Design the driven half of a split wheel axle. A belt pulley turns it, and it turns the wheel. Distances run outward from the tyre's middle plane.

- Wheel hub: 30 mm keyed bore for an 8 mm key, reaching from -18 to 62.
- Tyre: 125 wide, so its outer side is at 62.5.
- Ball bearing 25 × 52 × 15, from 115 to 130; this bearing locates the axle.
- Pulley: 20 mm bore, 6 mm key, from 130 to 167, held by a washer and an M8 screw. Belt centre at 154.5.
- The other half-axle comes from inside, screws in with an M16 nose reaching to 49, and clamps the hub.
- For a tyre change that half is drawn out and the wheel slides 39 inward. This half, its bearing and pulley must stay put, and the wheel must come free.
- Peak torque 90 N m; belt pull 2.5 kN; wheel load 1.1 kN.
- Wet runways; 80 a year.

Sliding 39 mm inward brings the hub's outer face to 23 and the tyre's side to 23.5, so the axle must end beyond 23.5 for the tyre to pass. I end it at 25, 1.5 mm clear. The wheel seat, 29.96 mm, runs to a 38 mm collar at 62, against which the other half clamps the hub.

Outward the diameters only step down, 30, 25 and 20, so bearing and pulley go on from one end. The bearing's inner ring turns under the belt's standing pull, so it is pressed on: its seat, drawn at 25, is finished to k5. The last shoulder and the end face each stop 0.5 mm short. The screw therefore clamps pulley and bearing ring, not the axle.

The 20 mm end is the weak place, and its keyway sees about as much as its step. The belt bends the step with 2.5 kN × 25 mm = 63 N m, or 80 MPa, and 90 N m twists it to 57 MPa: about 130 MPa combined. Quenched and tempered 42CrMo4 takes that with plenty in hand.

It is turned, tapped M8 and M16 in its ends, and given two milled keyways. Zinc plating resists the wet; the bearing seat is masked, since 8 µm of zinc would add 16 µm to a diameter that k5 holds within 9.

The model, in build123d:

```python
"""Axle. The driven half. It stays in the outer leg, with its pulley and belt, when the wheel comes off."""

from build123d import *

RIM_HUB = (-18, 62)
LEG_V = 117
LEG_T = 26
LEG_FACE = LEG_V + LEG_T / 2
PULLEY_END = 167
PITCH = {3: 0.5, 4: 0.7, 5: 0.8, 6: 1, 8: 1.25, 10: 1.5, 12: 1.75, 16: 2}
TAP_DRILL = {3: 2.5, 4: 3.3, 5: 4.2, 6: 5, 8: 6.8, 10: 8.5, 12: 10.2, 16: 14}


def outline(points, radius=0):
    """A polygon with its corners rounded; a third number gives a corner a radius of its own."""
    with BuildSketch() as sketch:
        turn = sum(a[0] * b[1] - a[1] * b[0] for a, b in zip(points, [*points[1:], points[0]]))
        Polygon(*[p[:2] for p in (points if turn > 0 else points[::-1])], align=None)
        for p in points:
            if r := p[2] if len(p) > 2 else radius:
                fillet(sketch.vertices().sort_by_distance((p[0], p[1], 0))[0], r)
    return sketch.sketch


def slot(length, width, angle=0):
    with BuildSketch() as sketch:
        SlotOverall(length, width, rotation=angle)
    return sketch.sketch


def drilled(d, places, depth):
    """Holes that go down the z axis of each place."""
    return [(p if isinstance(p, Location) else Pos(*p)) * Solid.make_cylinder(d / 2, depth, Plane.XY.offset(-depth)) for p in places]


def tapped(d, places, depth):
    """Blind tapped holes: the thread to depth, the core hole three pitches further."""
    return drilled(d, places, depth) + drilled(TAP_DRILL[d], places, depth + 3 * PITCH[d])


def facing(point, normal, x=None):
    """A place whose z axis is the normal."""
    return Plane(point, x_dir=x, z_dir=normal).location


def turned(profile):
    """A solid of revolution about z from (diameter, z) corners."""
    with BuildPart() as part:
        revolve(Plane.XZ * outline([(d / 2, *rest) for d, *rest in profile]), Axis.Z)
    return part.part


BEARING_V = LEG_FACE - 15
PULLEY_KEY_V = 149
AXLE_SEAT = 29.96
AXLE_COLLAR = 38
STUB_V = 25
STUB_TAPPED = 30
AXLE_THREAD = 16
WHEEL_KEY_V = (STUB_V + RIM_HUB[1]) / 2
WHEEL_KEY_L = 32
KEYWAYS = [(11, WHEEL_KEY_V, WHEEL_KEY_L, 8), (6.5, PULLEY_KEY_V, 28, 6)]  # DIN 6885: floor, middle, length, width

hub, end, step = RIM_HUB[1], PULLEY_END - 0.5, LEG_FACE - 0.5
wheel_end = [(0, STUB_V), (28, STUB_V), (AXLE_SEAT, STUB_V + 1), (AXLE_SEAT, hub), (AXLE_COLLAR, hub), (AXLE_COLLAR, hub + 10), (30, hub + 14)]
pulley_end = [(30, BEARING_V), (25, BEARING_V), (25, step - 1), (23, step), (19.97, step), (19.97, end - 1), (18, end), (0, end)]
with BuildPart() as axle:
    add(turned(wheel_end + pulley_end))
    for floor, middle, length, width in KEYWAYS:
        extrude(Plane.YZ.offset(floor) * Pos(0, middle) * slot(length, width, 90), 10, mode=Mode.SUBTRACT)
    add(tapped(8, [(0, 0, end)], 20) + tapped(AXLE_THREAD, [facing((0, 0, STUB_V), (0, 0, -1))], STUB_TAPPED), mode=Mode.SUBTRACT)

result = axle.part
```
